- **Job:** space 19 tapered rollers evenly in a wheel bearing, and keep them on the inner ring when the outer ring is off.
- **Datum:** the inner ring's wide face; heights are above it.
- **Rollers:** 13 mm long, 7.14 mm in diameter tapering to 6.39. Axes lean 12.35° to an apex 125 mm up; large ends are 124 mm from it.
- **Inner ring:** ribs of 50.5 mm diameter (top at 3.5 mm) and 43.2 mm (16.4 to 18.3 mm up). The small rib must pass the rollers once, at assembly. Seated, they leave a 41.5 mm circle at their small ends.
- **Outer ring:** from 4.1 to 18.0 mm up, with its raceway at 14° to the same apex.
- **Room:** up to 20 mm high.
- **Motion:** up to about 570 rpm; no bearing load passes through.
- Grease must get in at the small end. −30 to 120 °C.
- 200,000 a year.

No bearing load passes through, so thin sheet will do: 1.2 mm DC01, blanked, drawn into a conical basket, coined and pierced. Plastic would have little margin at 120 °C.

The wall's inner face lies 1 mm outside the roller axes. That lets the pockets close over the rollers, and it leaves 1.0 mm to the outer raceway. The bars' inner edges carry 20° seats with 0.15 mm of clearance. A roller can move out 0.15/sin 20° = 0.44 mm, so the 41.5 mm circle grows to about 42.4 mm and the 43.2 mm rib holds the set.

To let that rib in, the bars first lean out 3° more, which gives about 43.8 mm. A die then closes the cage.

Nineteen pockets leave bars about 1.6 mm wide, more than the sheet's thickness. The small ring turns inward as a flange with a 46.3 mm opening, so grease has about 1.6 mm round the rib.

CAD program (CadQuery, mm):

```python
"""Cage."""

import cadquery as cq
from math import cos, radians, sin, tan

APEX = 125  # above the cone's wide face
CUP_ANGLE, CONE_ANGLE = 14, 10.7
LARGE_END = 124  # from the apex to the thrust rib
ROLLER_ANGLE = (CUP_ANGLE + CONE_ANGLE) / 2
ROLLER_TAPER = (CUP_ANGLE - CONE_ANGLE) / 2
ROLLERS = 19
ROLLER_L = 13
PITCH = 360 / ROLLERS
SHEET, CAGE_BEND, CAGE_TOP = 1.2, 1.2, 19.2
FLANGE = 1.3  # how far the small ring turns inward from the wall
CAGE_OFFSET = 1  # the wall lies outside the rollers' axes
BAR_EDGE = 0.75  # and the bars' inner edges, as the wall curves, so far outside them
CAGE_FOOT = 2  # height of the large ring's rim
POCKET_PLAY, POCKET_CORNER = 0.15, 0.9
BAR_BEVEL, WING_DEPTH, WING_RUN = 20, 0.8, 5  # the seats coined on the bars' inner edges run out toward the large ring


def ray(angle, s, h=0):
    """(r, z) at s from the apex along a line at this angle to the axis, and h outside that line."""
    a = radians(angle)
    return s * sin(a) + h * cos(a), APEX - s * cos(a) + h * sin(a)


def at_height(angle, z, h=0):
    """(r, z) where that line passes the height z."""
    return (APEX - z) * tan(radians(angle)) + h / cos(radians(angle)), z


def roller_radius(z):
    """The radius of the roller's true cone, z from its large end."""
    return (LARGE_END - z) * tan(radians(ROLLER_TAPER))


CAGE_R = at_height(ROLLER_ANGLE, CAGE_FOOT, CAGE_OFFSET)[0]  # inside the large ring's rim
POCKET_LOW, POCKET_HIGH = -POCKET_PLAY, ROLLER_L + POCKET_PLAY  # along the roller, from its large end


def seat(k):
    """The place of roller k: its large end on the thrust rib, its axis toward the apex."""
    r, z = ray(ROLLER_ANGLE, LARGE_END)
    return cq.Location((0, 0, 0), (0, 0, 1), k * PITCH - 90) * cq.Location((r, 0, z), (0, 1, 0), -ROLLER_ANGLE)


def cage_wall(h, z):
    """(r, z) on the cage's wall, h outside its inner face."""
    a = radians(ROLLER_ANGLE)
    return CAGE_R + h / cos(a) - (z - CAGE_FOOT) * tan(a), z


def flank(x, z):
    """Half the width between a pocket's seats, at x outside the roller's axis and z from its large end."""
    return (roller_radius(z) + POCKET_PLAY) / cos(radians(BAR_BEVEL)) - x * tan(radians(BAR_BEVEL))


LAND = [(flank(BAR_EDGE + depth, z), z) for depth, z in ((0, POCKET_LOW), (WING_DEPTH, WING_RUN), (WING_DEPTH, POCKET_HIGH))]


def pocket():
    """The window round one roller. Its bevelled seats close toward the outside and keep the roller in."""
    deep = BAR_EDGE + SHEET

    def section(z):
        return [(0, -flank(0, z)), (deep, -flank(deep, z)), (deep, flank(deep, z)), (0, flank(0, z))]

    window = (
        cq.Workplane("XY")
        .workplane(offset=POCKET_LOW)
        .polyline(section(POCKET_LOW))
        .close()
        .workplane(offset=POCKET_HIGH - POCKET_LOW)
        .polyline(section(POCKET_HIGH))
        .close()
        .loft(ruled=True)
        .edges()
        .filter(lambda edge: abs(edge.tangentAt(0.5).x) > 0.5)
        .fillet(POCKET_CORNER)
    )
    outline = (
        cq.Sketch()
        .polygon([*LAND, *[(-y, z) for y, z in reversed(LAND)], LAND[0]])  # without the punches' scallops, 0.45 at most
        .vertices()
        .fillet(POCKET_CORNER)
    )
    return window.union(cq.Workplane("YZ").placeSketch(outline).extrude(deep + SHEET))


def dish():
    """The cage without its pockets."""
    inner, outer = cage_wall(0, CAGE_TOP - SHEET), cage_wall(SHEET, CAGE_TOP)
    foot = cage_wall(0, CAGE_FOOT)
    section = (
        cq.Sketch()
        .polygon([foot, cage_wall(SHEET, CAGE_FOOT), outer,
                  (inner[0] - FLANGE, CAGE_TOP), (inner[0] - FLANGE, CAGE_TOP - SHEET), inner, foot])
        .vertices(cq.selectors.NearestToPointSelector((*inner, 0)))
        .fillet(CAGE_BEND)
        .reset()
        .vertices(cq.selectors.NearestToPointSelector((*outer, 0)))
        .fillet(CAGE_BEND + SHEET)
        .reset()
    )
    return cq.Workplane("XZ").placeSketch(section).revolve(360, (0, 0, 0), (0, 1, 0))


basket, window = dish(), pocket()
pockets = cq.Workplane("XY").newObject([window.val().moved(seat(k)) for k in range(ROLLERS)])
cage = basket.cut(pockets)

result = cage
```
